Rollers and their plastic cages can creep out of a sliding jaw's grooves. A stop is needed at each end of both jaws: 8,000 a year.

Seen on the jaw's end, from the axis of its M2 screw, x toward the wall and y up:
- Jaw end: x −2.7 to +2.5, with a step 0.3 mm deep under a lip at y +4.6.
- Groove centres: (−2.9, −1.5), (−2.9, +2.5) and (+2.7, +1.0).
- A 4 mm washer under the screw's head clamps the part.
- A switch may stand outside the jaw's end, below the screw's head, with its tip at y −2.2. The part must not touch it.
- The housing's wall and the other jaw run 0.4 mm from the jaw's flanks.

The creep force is small. The part must not turn when the screw is tightened.

The load is small and the step is 0.3 mm deep, so a flat plate of 0.3 mm DC01 steel fills it flush. It is laser-cut, tumbled and blackened. That needs no press tool, which suits 8,000 small plates a year.

The plate is 5.1 mm wide, 0.05 mm inside each flank of the jaw, so it cannot rub on the wall or the other jaw. It is 6.55 mm high and overlaps all three grooves.

Its top edge lies 0.05 mm under the lip. When the screw is tightened, the edge meets the lip and the plate cannot turn. Its lower edge ends at y −2.0, level with the washer's rim and 0.2 mm above the switch.

The screw hole is 2.2 mm, and the corners have a 0.3 mm radius.

CAD program (CadQuery, mm):

```python
"""Roller retainer."""

import cadquery as cq

M2_CLEARANCE = 2.2
CHANNEL_W = 11.6
GAP = 0.4  # between the jaws, and between jaw and wall
JAW_T = (CHANNEL_W - 3 * GAP) / 2
JAW_Y = (GAP + JAW_T) / 2
LIP_Z = 12.8
RETAINER_T, RETAINER_PLAY, RETAINER_R = 0.3, 0.05, 0.3
WASHER_D = 4
END_SCREW_Y = 2.9
END_SCREW_Z = 8.2


def retainer_outline():
    """The end of a jaw, about its screw; x toward the wall, y up."""
    height = WASHER_D / 2 + LIP_Z - END_SCREW_Z - RETAINER_PLAY
    return (
        cq.Sketch()
        .push([(JAW_Y - END_SCREW_Y, (height - WASHER_D) / 2)])
        .rect(JAW_T - 2 * RETAINER_PLAY, height)
        .reset()
        .vertices()
        .fillet(RETAINER_R)
        .reset()
        .circle(M2_CLEARANCE / 2, mode="s")
    )


retainer = (
    cq.Workplane("XY")
    .workplane(offset=-RETAINER_T / 2)
    .placeSketch(retainer_outline())
    .extrude(RETAINER_T)
)

result = retainer
```
